Design the turning shell of a small motor. Depths are from its closed outer end, radii from the axis.

It carries twelve magnets, 30 × 10 × 2.8 mm and 6.3 g each, every 30°, from 9.5 to 39.5 deep, inner faces at radius 21.5. Inside stand a fixed core of radius 19.8, from 10.5 to 40.5, and its coil ends, up to 3.4 deep and out to radius 18.6. A fixed rim lies at 41.5.

On the axis it holds a 4.99 mm shaft and rests at depth 19 on a washer, 8 mm across, over a bearing's inner ring. The post round that bearing is open to 17.6 mm across down to 16.2, then narrows at 45° to 10 mm at 20. A metal collar with a hexagon, 10 across flats and 4 long, enters the closed end.

It turns at 6,900 rpm, passes 0.05 N m, must move cooling air, and is balanced with putty. Expect about 45 °C. Volume: 50 a year.

At 6,900 rpm each magnet presses outward with 0.0063 × 0.0229 × 723² = 75 N, so the magnets lie in flat pockets inside a 53 mm shell. The wall is thinnest at the pocket corners, 1.55 mm: 12 × 75 / 2π / (1.55 × 30) = 3.1 MPa of mean hoop stress. PLA carries that at 45 °C and is stiffer than PETG.

It prints closed end down. T-shaped rib heads, 4 mm long at both ends, keep the magnets from falling inward and clear the core by 1.1 mm. A ledge stops the magnets at 9.5 mm.

The 16 mm hub narrows to a 7 mm tip that bears on the washer. Its bore prints small, so it is milled true to the outside and reamed to 5.03 mm. The hexagon socket has 0.2 mm of play a side and a 45° roof that prints unsupported. Eighteen slanted vents throw the air out, and a groove in the end face takes putty.

The part in CadQuery (millimetres):

```python
"""Bell."""

import math

import cadquery as cq

PRINT_PLAY = 0.2  # a side, where something slides into a print
POLES = 12
BELL_D, BELL_H, BELL_BORE, BELL_EDGE = 53, 40, 41.8, 0.5
BELL_BEVEL = 3  # round the closed end
END_T, END_COVE = 2.5, 2.5
POCKET_FLOOR_R, POCKET_W, POCKET_T, POCKET_MOUTH, LEDGE_H = 24.4, 10.4, 3.1, 8.6, 9.5
HEAD_L, LOW_RIB_R, HEAD_RAMP = 4, 23.2, 3
VENTS, VENT_W, VENT_H, VENT_SILL, VENT_SLANT, VENT_TURN = 18, 4, 3, 4.5, 20, 6
HUB_D, HUB_SHOULDER, HUB_FLAT_D, HUB_TIP_D, HUB_TIP_H, HUB_H = 16, 15.5, 9.8, 7, 0.5, 19
HUB_BORE, HUB_EDGE = 5.03, 0.3  # reamed for the shaft, true to the outside
PUTTY_R, PUTTY_W, PUTTY_DEPTH = 21, 2, 1.5  # groove for balancing putty
HEX_AF, HEX_L, HEX_RELIEF = 10, 4, 0.5

outside, inside, bore = BELL_D / 2, BELL_BORE / 2, HUB_BORE / 2

# Cup and hub
bell = (
    cq.Workplane("XZ")
    .polyline([(bore, 0), (outside - BELL_BEVEL, 0), (outside, BELL_BEVEL), (outside, BELL_H - BELL_EDGE),
               (outside - BELL_EDGE, BELL_H), (inside, BELL_H), (inside, VENT_SILL), (inside - END_COVE, END_T),
               (HUB_D / 2, END_T), (HUB_D / 2, HUB_SHOULDER), (HUB_FLAT_D / 2, HUB_H - HUB_TIP_H),
               (HUB_TIP_D / 2, HUB_H - HUB_TIP_H), (HUB_TIP_D / 2, HUB_H), (bore + HUB_EDGE, HUB_H), (bore, HUB_H - HUB_EDGE)])
    .close()
    .revolve(360, (0, 0, 0), (0, 1, 0))
)

# Groove for balancing putty
groove = (
    cq.Workplane("XY")
    .circle(PUTTY_R + PUTTY_W / 2)
    .circle(PUTTY_R - PUTTY_W / 2)
    .extrude(PUTTY_DEPTH)
)
bell = bell.cut(groove)

# Magnet pockets, which leave T ribs between them
pockets = (
    cq.Workplane("XY", origin=(0, 0, LEDGE_H))
    .polarArray(POCKET_FLOOR_R - POCKET_T / 2, 0, 360, POLES)
    .rect(POCKET_T, POCKET_W)
    .extrude(BELL_H - LEDGE_H)
)
bell = bell.cut(pockets)

lip = (POCKET_W - POCKET_MOUTH) / 2
flank = [(POCKET_MOUTH / 2, LEDGE_H), (POCKET_MOUTH / 2, LEDGE_H + HEAD_L), (POCKET_W / 2, LEDGE_H + HEAD_L),
         (POCKET_W / 2, BELL_H - HEAD_L - lip), (POCKET_MOUTH / 2, BELL_H - HEAD_L), (POCKET_MOUTH / 2, BELL_H)]
mouth = (
    cq.Workplane("YZ")
    .polyline(flank + [(-y, z) for y, z in reversed(flank)])
    .close()
    .extrude(POCKET_T / 2, both=True)
)
mouths = (
    cq.Workplane("XY")
    .polarArray(inside, 0, 360, POLES)
    .eachpoint(lambda loc: mouth.val().moved(loc))
)
bell = bell.cut(mouths)

# The ribs keep their heads at both ends only
rib_relief = (
    cq.Workplane("XZ")
    .polyline([(HUB_D, LEDGE_H + HEAD_L), (LOW_RIB_R, LEDGE_H + HEAD_L), (LOW_RIB_R, BELL_H - HEAD_L - HEAD_RAMP),
               (inside, BELL_H - HEAD_L), (HUB_D, BELL_H - HEAD_L)])
    .close()
    .revolve(360, (0, 0, 0), (0, 1, 0))
)
bell = bell.cut(rib_relief)

# Slanted vents
vent = (
    cq.Workplane("XY", origin=(0, 0, VENT_SILL))
    .box(2 * (outside - inside), VENT_W, VENT_H, centered=(True, True, False))
    .rotate((0, 0, 0), (0, 0, 1), VENT_SLANT)
)
vents = (
    cq.Workplane("XY")
    .polarArray((inside + outside) / 2, VENT_TURN, 360, VENTS)
    .eachpoint(lambda loc: vent.val().moved(loc))
)
bell = bell.cut(vents)

# Hexagon socket for the collar, with a roof that prints unsupported
hex_r = (HEX_AF / 2 + PRINT_PLAY) / math.cos(math.radians(30))
hexagon = [(hex_r * math.cos(math.radians(a)), hex_r * math.sin(math.radians(a))) for a in range(30, 390, 60)]
socket = cq.Workplane("XY").polyline(hexagon).close().extrude(HEX_L + HEX_RELIEF)
roof = (
    cq.Workplane("XY", origin=(0, 0, HEX_L + HEX_RELIEF))
    .polyline(hexagon)
    .close()
    .extrude(HEX_AF / 2 - bore + 1, taper=45)
)
bell = bell.cut(socket).cut(roof)

result = bell
```
